We want a small camera to ride beside the tester's probe. This piece links the bar on the head to the camera's plate.

In mm, x 0 is the probe's plane, y runs forward and z up from the head unit's datum edge.
- Bar: end face at x 41, y 4 to 14, z -67 to -44, with M3 threads at y 9, z -62 and -49.
- Camera plate: 3 thick, 41 square, rear face at y 42, centred at x 52, z -118. Its M3 clearance holes are at x 44, z -110 and -102.
- An M4 screw point is wanted at y 30, z -107.
- The load cell, 50 across, stands at x 0, y 66. The probe's tip is at z -148.5, and nothing may hang below it.

Camera 0.2 kg; with the head's starts and stops, allow 3 N. One per machine, 60 a year.

With 3 N to carry, the joints decide the size. The camera plate screws into this piece's front edge, so that edge must hold an M3 thread. At 6 mm thick it leaves 1.5 mm of metal on each side, which is about the least I would tap.

A flat plate 38 x 70 x 6 covers both neighbours. It runs from the bar's rear face to the camera plate at y 42, and from the bar's top at z -44 down to z -114. That is just past the lower camera screw and well above the probe's tip. It lies outside x 41 and ends at y 42, so the load cell stays 22 mm away.

It is milled from 6061, because the edge threads need a square, thick edge that sheet would not give. Two 3.4 mm holes take the bar's screws, and the M4 point is tapped straight through. The piece is tumbled and anodised.

CAD program (FreeCAD, mm):

```python
"""Bracket side."""

import FreeCAD as App
import Part
from FreeCAD import Vector

PITCH = {3: 0.5, 4: 0.7, 5: 0.8, 8: 1.25, 10: 1.5}
CLEAR = {3: 3.4, 4: 4.5, 5: 5.5, 8: 9, 10: 11}  # ISO 273 medium
SEAT = 1  # how deep the rails of the head's slide are let into the plate behind them
BLOCK_12 = (27, 45.4, 32.4, 3, 13, 20, 3.5)
Z_PLATE_T = 12
SLIDE_Y = Z_PLATE_T - SEAT + BLOCK_12[4]
ADAPTER_T = 10
ADAPTER_Y = SLIDE_Y - ADAPTER_T
ARM_X, ARM_T, ARM_Z = (-24, 41), 10, (-67, -44)
ARM_Y = ADAPTER_Y - ARM_T
SIDE_T, SIDE_D, SIDE_H = 6, 38, 70
SIDE_SCREWS = [(ARM_Y + ARM_T / 2, z) for z in (-62, -49)]
TERMINAL_AT = (30, -107)
SQUARE_SCREWS = [(ARM_X[1] + SIDE_T / 2, z) for z in (-110, -102)]
WAY = {"X": Vector(1, 0, 0), "Y": Vector(0, 1, 0), "Z": Vector(0, 0, 1)}


def point(axis, level, p):
    return {"X": Vector(level, p[0], p[1]), "Y": Vector(p[0], level, p[1]), "Z": Vector(p[0], p[1], level)}[axis]


def on(side, level, points):
    """Places on the face that looks toward side ("+Z", "-Y", ...), with z out of it; points give the other two coordinates."""
    out = WAY[side[1]] * (1 if side[0] == "+" else -1)
    return [App.Placement(point(side[1], level, p), App.Rotation(Vector(0, 0, 1), out)) for p in points]


def block(x, y, z):
    return Part.makeBox(x[1] - x[0], y[1] - y[0], z[1] - z[0], Vector(x[0], y[0], z[0]))


def drill(shape, places, d, depth):
    hole = Part.makeCylinder(d / 2, depth, Vector(0, 0, -depth))
    for place in places:
        shape = shape.cut(hole.transformed(place.toMatrix()))
    return shape


def tap(shape, places, m, depth, blind=True):
    shape = drill(shape, places, m, depth)
    if blind:
        shape = drill(shape, places, round(m - PITCH[m] + 0.01, 1), depth + 3 * PITCH[m])
    return shape


outer = ARM_X[1] + SIDE_T
side = block((ARM_X[1], outer), (ARM_Y, ARM_Y + SIDE_D), (ARM_Z[1] - SIDE_H, ARM_Z[1]))
side = drill(side, on("+X", outer, SIDE_SCREWS), CLEAR[3], SIDE_T)
side = tap(side, on("+X", outer, [TERMINAL_AT]), 4, SIDE_T, blind=False)
side = tap(side, on("+Y", ARM_Y + SIDE_D, SQUARE_SCREWS), 3, 6)

result = side
Part.show(result)
```
